Four upright circuit boards must go in and out of a small mechanism as one unit. This part carries them and lies on the mechanism's flat base.

- Datum: the front left of three M3 threads in the base. The others are at (0, 30) and (101, 15) mm, with x to the right and y to the rear.
- Each board stands on two angle brackets. Their M3 screws come from above at x 19, 51, 75 and 95, each at y -14 and y 44, and reach 3 mm below the brackets.
- Room: a bar ends at y -30 and a bulkhead begins at y 59. The base ends at x 110, and a moving part passes at x -14.5.
- The unit slides out to the right once its base screws are removed from above.
- Load: the boards, a few hundred grams at most. Dry, indoors.
- Quantity: 5 a year.

Since the boards must leave together, the brackets are screwed to this part alone and only three screws go on into the base. A flat plate is enough. It is laser-cut from 6061 to 112 x 87 mm, which leaves 1 mm to the bar and 1 mm to the bulkhead, so it slides out sideways without catching.

The thickness is 4 mm. The bracket screws reach 3 mm into it, six turns of M3, and their tips stay 1 mm above the underside, so the plate lies flat on the base. The eight bracket holes are tapped and the three base holes are 3.4 mm clearance. Corners are rounded to 1.5 mm. The plate is anodised black with the threads masked.

CAD program (CadQuery, mm):

```python
"""Board tray.

The origin is the plate's front left corner, on its underside; the brief's datum is the hole at (5, 29).
The places in the constants are measured from the base's front left corner, where the datum is (118, 45).
"""

import cadquery as cq

CLEARANCE = {2: 2.4, 2.5: 2.9, 3: 3.4, 4: 4.5}
BRACKET_FOOT_HOLE = 9
TRAY_X, TRAY_Y, TRAY_T = (113, 225), (16, 103), 4
BOARD_T = 2
POWER_X, BOARD_GAPS = 126, (30, 22, 18)
BOARD_X = [POWER_X + sum(BOARD_GAPS[:k]) + k * BOARD_T for k in range(4)]
BRACKET_Y = (31, 89)
BRACKET_SCREWS = [(x + BOARD_T + BRACKET_FOOT_HOLE, y) for x in BOARD_X for y in BRACKET_Y]
TRAY_SCREWS = [(118, 45), (118, 75), (219, 60)]  # beside the boards, so that the tray comes out with all four
TRAY_THREADS, TRAY_HOLES = ([(x - TRAY_X[0], y - TRAY_Y[0]) for x, y in screws] for screws in (BRACKET_SCREWS, TRAY_SCREWS))


result = (
    cq.Workplane("XY")
    .box(TRAY_X[1] - TRAY_X[0], TRAY_Y[1] - TRAY_Y[0], TRAY_T, centered=False)
    .edges("|Z")
    .fillet(1.5)
    .faces(">Z")
    .workplane(origin=(0, 0, 0))
    .pushPoints(TRAY_HOLES)
    .hole(CLEARANCE[3])
    .pushPoints(TRAY_THREADS)
    .hole(3)
)
```
